Please design the part that closes the lower end of a small satellite and carries its electronics: 550 g, at 10 g in any direction. Datum: body axis, z from the floor, ports at −y.

- Walls: inner faces 48.5 mm out, lower edges at z 8, but at z 1.2 in the corner +x, −y, from 41.5 mm out. M3 holes on the port side at x/z −29/17.5, −7/42.5 and 15/26.5; on the others central, z 15.5.
- M3 posts: (−42.85, ±40), (42.85, −36.2), (42.85, 37.5); lowest board at z 12.5, 95.9 x 90.2 mm, its sides cut back to x ±44.45 within y ±33, its back to y 42.3 within x ±34, its front to y −37.5 from x 5.5 to 39 and to y −41 beyond. The posts' upper ends are tied to the walls.
- Below z 6.5: M3 feet at (45, 45), (−45, ±45), with lips that rise to z 8 from 48.5 mm out; M2 panel screws at (±35, ±35).
- Port side: USB socket 12 x 11 centred at −18.5/19.6, jack at −3/20.6, 7.1 mm bush at 10.5/17.5.
- Microswitch: against y −41.8, M2 at x 25.25 and 34.75, z 14.1; body from x 20 to 40 and z 7.3 to 17, roller at x 45, z 2.4.
- Two 1.6 mm rods along y: x −28.5 and 4, z 10.8.

It is electrical ground, in vacuum. Two a year.

Everything here hangs on one floor and five upright faces, so one bent sheet does it without tooling: 5052-H32, 1.5 mm, laser cut, bent at 1.5 mm inside radius and chromated to conduct.

The flanges stand 48.35 mm out, 0.15 mm inside the walls. Six wall screws share at most 54 N, or 9 N each. Three flanges stay low, at z 14, with a tab up to 21.5 for their screw. The port flange steps up to 47.5, because its highest screw is at 42.5, and it holds the socket, jack and bush openings in one face.

The switch gets its own tab, set back to y −41.8. One of its holes is 2.8 mm wide, so the switch can swing to set its roller. The plate is cut away at that corner.

Holes of 4.2 mm take clinched nuts and standoffs, as 1.5 mm is too thin for a useful M3 thread. Clinching wants about 4.8 mm from a hole's centre to the nearest edge. The nut at 15/26.5 has 4.5, to the flange's end, which must clear the switch at x 20. A sloped corner above it would leave only 3.5, so the flange runs level at z 32 out to that end. The nut at −29/17.5 has 4.0, and 4.2 to the USB opening. The nut at (35, −35) has 3.9 and the standoff at (42.85, −36.2) has 4.0, both to the relief between them, and the standoffs at (−42.85, ±40) stand 3.7 from the foot holes. Left free, these edges would bulge, so each is backed while the parts are pressed in, the flange's ends and the USB opening with blocks, the foot holes with a pin and the relief with a 1.5 mm strip. Windows leave eight 5 mm spokes, which saves mass and vents the body. Reliefs 1.5 mm wide free the bend ends. The four rod holes begin only 0.45 mm above the bend, which would pull them oval if they were laser cut, so they are left out of the flat pattern and drilled at 1.7 mm after bending. The nut's hole at (35, −35) begins 1.7 mm from the bend of the switch's tab, so it too is left out and drilled after bending, at 4.2 mm. The model shows the finished plate with all five in it, so they must be taken out when it is unfolded for the laser. All five are drilled before the plate is chromated.

The part in build123d (millimetres):

```python
"""Base plate."""

from build123d import *

HALF = 50
RAIL = 8.5
SHEET, BEND_R, SLIP = 1.5, 1.5, 0.15
FOOT_RISE = 6.5  # from the floor to the plate's underside
BASE_Z = FOOT_RISE
INNER, RAIL_EDGE, CORNER_R = HALF - SHEET, HALF - RAIL, BEND_R + SHEET
FLANGE_FACE = INNER - SLIP
RELIEF = 1.5  # width of a bend relief
SPOKE = 5
WINDOW_R = 3
HUB_D = 12
BASE_WINDOWS = 35
EAR = 34.5
CLINCH_HOLE = 4.2
M3_CLEAR = 3.4
M2_CLEAR = 2.2
SIDE_SCREW_Z, LOW_FLANGE, TAB_HALF, TAB_TOP = 15.5, 14, 5, 21.5
FLANGE_HALF = {1: 30, 2: 33, 3: 30}  # by side
PORT_SCREWS = [(-29, 17.5), (-7, 42.5), (15, 26.5)]
PORT_FLANGE = [(-33, 23), (-28, 29), (-19, 29), (-19, 41), (-12.5, 47.5), (-1.5, 47.5), (5, 41), (5, 32), (19.5, 32)]  # level past the last screw, to leave its nut an edge
POST_X = 42.85  # PC/104
FOOT_SCREW = 45
BOARD = 1.6
CLIP_GAP = 0.2
PANEL_SCREW = 35  # the nut's hole at +x, -y is drilled after bending
USB_X = -18.5
USB_H = 11
USB_NOTCH = 12.6
JACK_X = -3
JACK_RISE = 6.5
JACK_HOLES = (13, 11, 8)  # in panel, wall and flange
PIN_X, PIN_Z, PIN_HOLES = 10.5, 17.5, (12.5, 10, 7.1)
SWITCH_T = 6.5
SWITCH_HOLES = [(2.25, 7.1), (11.75, 7.1)]
ROLLER, ROLLER_R = (22, -4.6), 2.4
SWITCH_SEATS = (M2_CLEAR, 2.8)  # the wide hole lets a switch swing, to set its roller by 1 either way
SWITCH_TAB_FACE, SWITCH_TAB, SWITCH_TAB_TOP = 41.8, (22, 37.7), 17.5
LAUNCH_PIVOT = (FOOT_SCREW - ROLLER[0], -SWITCH_TAB_FACE - SWITCH_T / 2, ROLLER_R - ROLLER[1])
POSTS = [(-POST_X, -40), (-POST_X, 40), (POST_X, -36.2), (POST_X, 37.5)]  # PC/104 holes
STANDOFF_L = 6
COMPUTER_Z = BASE_Z + STANDOFF_L
DECK = COMPUTER_Z + BOARD
JACK_Z = DECK + JACK_RISE
ROD_HOLE = 1.7  # drilled after bending, which would pull it oval
ROD_Z = 10.8
LYING_RODS = (-28.5, 4)


def side(k, out=HALF):
    """The outside of side k as a plane: u to the right, z up."""
    return Plane(Rot(0, 0, 90 * k) * Plane.XZ.offset(out).location)


def span(u0, v0, u1, v1, r=0):
    """A rectangle between two corners, rounded by r."""
    with BuildSketch() as sketch:
        with Locations(((u0 + u1) / 2, (v0 + v1) / 2)):
            RectangleRounded(abs(u1 - u0), abs(v1 - v0), r) if r else Rectangle(abs(u1 - u0), abs(v1 - v0))
    return sketch.sketch


def outline(corners):
    """A polygon through (u, v) or (u, v, radius)."""
    with BuildSketch() as sketch:
        add(Face(Wire.make_polygon([c[:2] for c in corners])))
        for u, v, r in (c for c in corners if len(c) == 3):
            fillet(sketch.vertices().sort_by_distance((u, v))[0], r)
    return sketch.sketch


def spoked(u0, v0, u1, v1, hub=(0, 0), kept=()):
    """The windows that leave a ring and eight spokes; the rectangles in kept stay whole."""
    with BuildSketch() as cores:
        add(span(u0 + WINDOW_R, v0 + WINDOW_R, u1 - WINDOW_R, v1 - WINDOW_R))
        with Locations(hub):
            for turn in range(0, 180, 45):
                Rectangle(4 * HALF, SPOKE + 2 * WINDOW_R, rotation=turn, mode=Mode.SUBTRACT)
        for a, b, c, d in kept:
            add(span(a - WINDOW_R, b - WINDOW_R, c + WINDOW_R, d + WINDOW_R), mode=Mode.SUBTRACT)
    with BuildSketch() as windows:
        for core in cores.faces():
            if core.area > 5:
                add(Face(core.outer_wire().offset_2d(WINDOW_R)))
        with Locations(hub):
            Circle(HUB_D / 2)
    return windows.sketch


def bend(face, level, u0, u1, way, t=SHEET, r=BEND_R):
    """A square bend on side 0 from the level z to the upright face, which goes up (way 1) or down (-1)."""
    with BuildPart() as zone:
        with BuildSketch(Plane.YZ.offset(u0)):
            with Locations((r + t - face, level + way * (r + t))):
                Circle(r + t)
                Circle(r, mode=Mode.SUBTRACT)
                Rectangle(2 * (r + t), 2 * (r + t), align=(Align.MAX, Align.MAX if way > 0 else Align.MIN), mode=Mode.INTERSECT)
        extrude(amount=u1 - u0)
    return zone.part


def flange(face, level, rim, way=1, t=SHEET, r=BEND_R):
    """A bend on side 0 with its flange, whose free edge runs through the points rim from left to right."""
    u0, u1, root = rim[0][0], rim[-1][0], level + way * (r + t)
    with BuildPart() as part:
        add(bend(face, level, u0, u1, way, t, r))
        with BuildSketch(side(0, face)):
            add(outline([(u0, root), *rim, (u1, root)]))
        extrude(amount=t, dir=(0, 1, 0))
    return part.part


def flange_room(face, u0, u1):
    """What a plate gives up on side 0 for a flange and its two reliefs."""
    with BuildSketch() as room:
        add(span(u0, -HALF - 1, u1, CORNER_R - face))
        for u in (u0 - RELIEF, u1):
            add(span(u, -HALF - 2, u + RELIEF, CORNER_R + RELIEF - face, RELIEF / 2 - 0.01))
    return room.sketch


def end_plate(ear):
    """The plate's outline: it reaches under the walls from ear to the feet, whose lips take its corners."""
    with BuildSketch() as plate:
        RectangleRounded(2 * FLANGE_FACE, 2 * FLANGE_FACE, BEND_R)
        for turn in range(0, 360, 90):
            for way in (-1, 1):
                add(span(way * ear, -HALF, way * (RAIL_EDGE - CLIP_GAP), 0), rotation=turn)
    return plate.sketch


def wall_screws(k):
    return PORT_SCREWS if k == 0 else [(0, SIDE_SCREW_Z)]


port = (PORT_FLANGE[0][0], PORT_FLANGE[-1][0])
rise = TAB_TOP - LOW_FLANGE
with BuildPart() as base:
    with BuildSketch(Plane.XY.offset(BASE_Z)):
        add(end_plate(EAR))
        add(flange_room(FLANGE_FACE, *port), mode=Mode.SUBTRACT)
        add(flange_room(SWITCH_TAB_FACE, *SWITCH_TAB), mode=Mode.SUBTRACT)
        add(span(port[1], -HALF, SWITCH_TAB[0], CORNER_R - SWITCH_TAB_FACE), mode=Mode.SUBTRACT)
        add(span(SWITCH_TAB[1], -HALF, HALF, CLIP_GAP - RAIL_EDGE), mode=Mode.SUBTRACT)
        for k, half in FLANGE_HALF.items():
            add(flange_room(FLANGE_FACE, -half, half), rotation=90 * k, mode=Mode.SUBTRACT)
        add(spoked(-BASE_WINDOWS, -BASE_WINDOWS, BASE_WINDOWS, BASE_WINDOWS), mode=Mode.SUBTRACT)
        with Locations(POSTS):
            Circle(CLINCH_HOLE / 2, mode=Mode.SUBTRACT)
        with GridLocations(2 * FOOT_SCREW, 2 * FOOT_SCREW, 2, 2):
            Circle(M3_CLEAR / 2, mode=Mode.SUBTRACT)
        with GridLocations(2 * PANEL_SCREW, 2 * PANEL_SCREW, 2, 2):
            Circle(CLINCH_HOLE / 2, mode=Mode.SUBTRACT)
    extrude(amount=SHEET)
    add(flange(FLANGE_FACE, BASE_Z, [(u, z, 2) for u, z in PORT_FLANGE]))
    add(flange(SWITCH_TAB_FACE, BASE_Z, [(u, SWITCH_TAB_TOP, 1) for u in SWITCH_TAB]))
    for k, half in FLANGE_HALF.items():
        rim = [(half, LOW_FLANGE, 1.5), (TAB_HALF + rise, LOW_FLANGE, 2), (TAB_HALF, TAB_TOP, 2)]
        add(flange(FLANGE_FACE, BASE_Z, [(-u, z, r) for u, z, r in rim] + rim[::-1]), rotation=(0, 0, 90 * k))
    for k in range(4):
        with Locations(side(k, FLANGE_FACE)), Locations(wall_screws(k)):
            Hole(CLINCH_HOLE / 2, SHEET)
    with BuildSketch(side(0, FLANGE_FACE)):
        with Locations((USB_X, DECK + USB_H / 2)):
            RectangleRounded(USB_NOTCH, USB_H + 0.6, 0.5)
        with Locations((JACK_X, JACK_Z)):
            Circle(JACK_HOLES[2] / 2)
        with Locations((PIN_X, PIN_Z)):
            Circle(PIN_HOLES[2] / 2)
    extrude(amount=-SHEET, mode=Mode.SUBTRACT)
    for k, way in ((0, 1), (2, -1)):
        with Locations(side(k, FLANGE_FACE)), Locations([(way * x, ROD_Z) for x in LYING_RODS]):
            Hole(ROD_HOLE / 2, SHEET)
    for (x, z), seat in zip(SWITCH_HOLES, SWITCH_SEATS):
        with Locations(side(0, SWITCH_TAB_FACE)), Locations((LAUNCH_PIVOT[0] + x, LAUNCH_PIVOT[2] + z)):
            Hole(seat / 2, SHEET)

result = base.part
```
